A shuttle lifts 156 mm square, 0.18 mm thick silicon wafers off two running belts. This chuck holds them by vacuum, 40 kPa below ambient.

Datum: middle of the underside; x along the belts.
- The wafer face is at z 16.5. Bare metal may not touch silicon.
- Belts 10 mm wide and 0.8 mm thick run at y ±42.5. With the chuck up, their tops are 5.2 mm below its face.
- Vertical light beams at y 12.5 must pass at 44 mm or more from the middle, towards both ends.
- Below: M5 screws at x 0, y ±19; vacuum port at x 31, y 0; a key for the lift's adjuster passes at x 8, y 33.
- A screwed plate, 128 × 138 × 3 mm, with a 1 mm gasket closes it flush from below.
- Frame parts stand 90 mm from the middle at the ends of travel; allow 5 mm of overrun.
- Wafer acceleration 10 m/s². Mass under 0.8 kg.

The chuck is one aluminium plate of 168 × 172 mm, larger than the wafer yet inside the 85 mm allowed at each end. The face is lapped and hard anodised.

The belts need 6.0 mm below the face. Channels 16 mm wide and 8 mm deep leave 2 mm under them. Slots 6.5 mm wide, open from 42 mm outwards, pass the light beams.

Thirty-six holes of 1.5 mm hold with 64 mm² × 0.04 = 2.5 N; moving the 10 g wafer takes 0.1 N. A gallery 4 mm wide, milled from below, feeds them all. It is only 2.7 mm deep, because it crosses under the channels and must leave 2 mm of floor there. Fine grooves in the face let air escape from under the wafer.

A solid plate would weigh 1.29 kg. The channels, the cover's recess and sixteen pockets from below bring it to about 0.63 kg, with a 2.5 mm skin over the pockets.

The model, in CadQuery:

```python
"""Chuck. Takes a 156 mm square wafer."""

import math

import cadquery as cq

SIDES = (-1, 1)
PITCH = {1.6: 0.35, 2: 0.4, 2.5: 0.45, 3: 0.5, 4: 0.7, 5: 0.8, 6: 1}  # ISO metric coarse
CLEARANCE = {1.6: 1.8, 2: 2.4, 3: 3.4, 4: 4.5, 5: 5.5, 6: 6.6}
COUNTERBORE = {3: 6, 4: 8, 5: 10, 6: 11}


def both(x, y):
    """A place and its mirror images about both centre lines."""
    return sorted({(i * x, j * y) for i in SIDES for j in SIDES})


ADJUSTER = (8, 33)
CHUCK_L = 168
CHUCK_W = 172
CHUCK_T = 16.5
CHUCK_CORNER, CHUCK_EDGE = 1.2, 1
CHANNEL_Y, CHANNEL_W, CHANNEL_DEPTH = 43, 16, 8
BEAM_X, BEAM_Y, BEAM_W = 42, 12.5, 6.5  # end slots for the light barriers
CHUCK_SCREWS, CHUCK_SINK, KEY_HOLE_D = both(0, 19), 6.5, 10
SUCTION_D, INNER_ROW, OUTER_ROW, RISER_X, ROW_END = 1.5, 30.5, 54, 35, 55
SUCTION = [p for y, xs in ((0, (5, 15, 45, ROW_END)), (INNER_ROW, (RISER_X, 45, ROW_END)), (OUTER_ROW, (5, 15, 25, RISER_X))) for x in xs for p in both(x, y)]
VENT_W, VENT_DEPTH = 1, 0.3
VENTS = [  # one quarter of the face
    [(0, 9), (12, 9), (25, 25), (86, 25)], *[[(x, 25), (x + 9, 36)] for x in (56, 37)], [(20.5, 19.5), (15, 36)],
    *[[(x, 50), (x - 12, 87)] for x in (21, 46, 71)]]
GALLERY_W, GALLERY_H = 4, 2.7
GALLERY = [  # its middle lines, under all the suction holes
    [(-ROW_END, 0), (ROW_END, 0)],
    [(RISER_X, OUTER_ROW), (-RISER_X, OUTER_ROW), (-RISER_X, -OUTER_ROW), (RISER_X, -OUTER_ROW), (RISER_X, OUTER_ROW)],
    *[[(i * RISER_X, j * INNER_ROW), (i * ROW_END, j * INNER_ROW)] for i, j in both(1, 1)]]
GASKET_BED_W = 10
GASKET_BED_H = 0.8
COVER_L, COVER_W, COVER_R, COVER_T, COVER_PLAY = 128, 138, 9, 3, 0.2
COVER_SCREWS, COVER_THREAD = [*both(14, 10), *both(22, 30), *both(50, 20), *both(44, 58), *both(15, 63), (-52, -10), (52, -10)], 6
CHUCK_SKIN, POCKET_R = 2.5, 4.5  # pockets from below take the weight off the top of the lift
POCKET_DEPTH = CHUCK_T - CHUCK_SKIN
CHUCK_POCKETS = [  # length, width, depth, places: along the sides, in the corners, under the channels, and on both sides of the light slots
    (45, 17, POCKET_DEPTH, both(24, 75)), (32, 30, POCKET_DEPTH, both(65, 68.5)), (39, 13, POCKET_DEPTH - CHANNEL_DEPTH, both(61.5, 44.5)),
    *[(19, width, POCKET_DEPTH, [(s * 71.5, y) for s in SIDES]) for width, y in ((39, -13), (14, 25.5))]]


def level(z):
    return cq.Workplane("XY", origin=(0, 0, z))


def bore(d, depth, z, places):
    """Round cutters from a height; a negative depth goes down."""
    return level(z).pushPoints(places).circle(d / 2).extrude(depth)


def pocket(length, width, radius, depth, places):
    """Cutters with rounded corners, from the underside up."""
    return level(0).pushPoints(places).rect(length, width).extrude(depth).edges("|Z").fillet(radius)


def track(lines, width):
    """The paths of an end mill through the points of each line."""
    sketch = cq.Sketch()
    for points in lines:
        for a, b in zip(points, points[1:]):
            dx, dy = b[0] - a[0], b[1] - a[1]
            middle = ((a[0] + b[0]) / 2, (a[1] + b[1]) / 2)
            sketch = sketch.push([middle]).slot(math.hypot(dx, dy), width, math.degrees(math.atan2(dy, dx))).reset()
    return sketch.clean()


part = (
    cq.Workplane("XY")
    .box(CHUCK_L, CHUCK_W, CHUCK_T, centered=(True, True, False))
    .edges("|Z").chamfer(CHUCK_CORNER)
    .faces(">Z").edges().chamfer(CHUCK_EDGE)
)
part = part.cut(
    level(CHUCK_T).pushPoints([(0, s * CHANNEL_Y) for s in SIDES]).rect(CHUCK_L, CHANNEL_W).extrude(-CHANNEL_DEPTH)
)

# grooves that vent the air cushion
vents = [[(i * x, j * y) for x, y in line] for line in VENTS for i, j in both(1, 1)]
part = part.cut(level(CHUCK_T - VENT_DEPTH).placeSketch(track(vents, VENT_W)).extrude(VENT_DEPTH))

part = part.cut(pocket(COVER_L + 2 * COVER_PLAY, COVER_W + 2 * COVER_PLAY, COVER_R + COVER_PLAY, COVER_T, [(0, 0)]))
for length, width, depth, places in CHUCK_POCKETS:
    part = part.cut(pocket(length, width, POCKET_R, depth, places))

part = part.cut(level(COVER_T).placeSketch(track(GALLERY, GASKET_BED_W)).extrude(GASKET_BED_H))
part = part.cut(level(COVER_T + GASKET_BED_H).placeSketch(track(GALLERY, GALLERY_W)).extrude(GALLERY_H))

# What passes through chuck and cover: light slots, two screws, and the key for the stroke adjuster.
beams = [[(s * (BEAM_X + BEAM_W / 2), BEAM_Y), (s * CHUCK_L / 2, BEAM_Y)] for s in SIDES]
part = part.cut(level(0).placeSketch(track(beams, BEAM_W)).extrude(CHUCK_T))
part = part.cut(bore(CLEARANCE[5], CHUCK_T, 0, CHUCK_SCREWS))
part = part.cut(bore(KEY_HOLE_D, CHUCK_T, 0, [ADJUSTER]))

part = part.cut(bore(COUNTERBORE[5], -CHUCK_SINK, CHUCK_T, CHUCK_SCREWS))
part = part.cut(bore(SUCTION_D, -CHUCK_T, CHUCK_T, SUCTION))

# Blind threads, with their cores drilled three pitches deeper.
part = part.cut(bore(3, COVER_THREAD, COVER_T, COVER_SCREWS))
part = part.cut(bore(round(3 - PITCH[3], 2), COVER_THREAD + 3 * PITCH[3], COVER_T, COVER_SCREWS))

result = part
```
